Please design the roller that stops our delivery robot from falling on its nose. It normally hangs free and touches the floor only when the robot pitches forward.

Datum is the roller's axis, 24 mm above the floor. It turns on a fixed steel sleeve, 8 mm in diameter and 23 mm long, between two fork arms 23 mm apart. It must pass over a 10 mm door sill.

The chassis plate's underside lies 6 mm above the axis. The plate has a slot there, 22 mm wide, whose rear edge is 14 mm behind the axis. A sliding cover can come within 13.5 mm ahead of it.

Take the whole loaded robot, 930 N, for a moment, at up to 1 m/s. Indoor floors, some wet; nobody will oil it. We need 1,500 a year.

The sill sets the size. A 24 mm tread on an axis 24 mm up hangs 12 mm off the floor, 2 mm clear of the sill. It also leaves 2 mm to the slot's rear edge and 1.5 mm to the cover.

The tread is 18 mm wide, so it passes up through the 22 mm slot with 2 mm a side. The hubs must reach nearly to the fork arms to keep the roller centred, and at 22.4 mm long they no longer fit the slot. They stay under the plate instead: 11.5 mm in diameter, so their tops are 5.75 mm above the axis.

Acetal runs dry on steel. With a bore of 8.2 mm, 930 N gives 930 / (8 x 22.4) = 5 MPa on the sleeve, which is modest for a short contact.

I turn it from bar: one side, tread and bore first, then the other side in soft jaws. The tread's edges have 1 mm chamfers.

CAD program (FreeCAD, mm):

```python
"""Nose roller, drawn on end: its axis is Z, and the origin is at its middle. In the robot the axis lies level."""

import FreeCAD as App
import Part
from FreeCAD import Vector

ROLLER_D = 24
ROLLER_WIDE = 18
ROLLER_HUB = 11.5
ROLLER_BORE = 8.2
FORK_GAP = 23

hub, half, r = FORK_GAP / 2 - 0.3, ROLLER_WIDE / 2, ROLLER_D / 2
side = [(ROLLER_BORE / 2, hub), (ROLLER_HUB / 2, hub), (ROLLER_HUB / 2, half), (r - 1, half), (r, half - 1)]
points = [Vector(x, 0, -z) for x, z in side] + [Vector(x, 0, z) for x, z in side[::-1]]
profile = Part.Face(Part.makePolygon(points + points[:1]))
roller = profile.revolve(Vector(0, 0, 0), Vector(0, 0, 1), 360)

result = roller
Part.show(result)
```
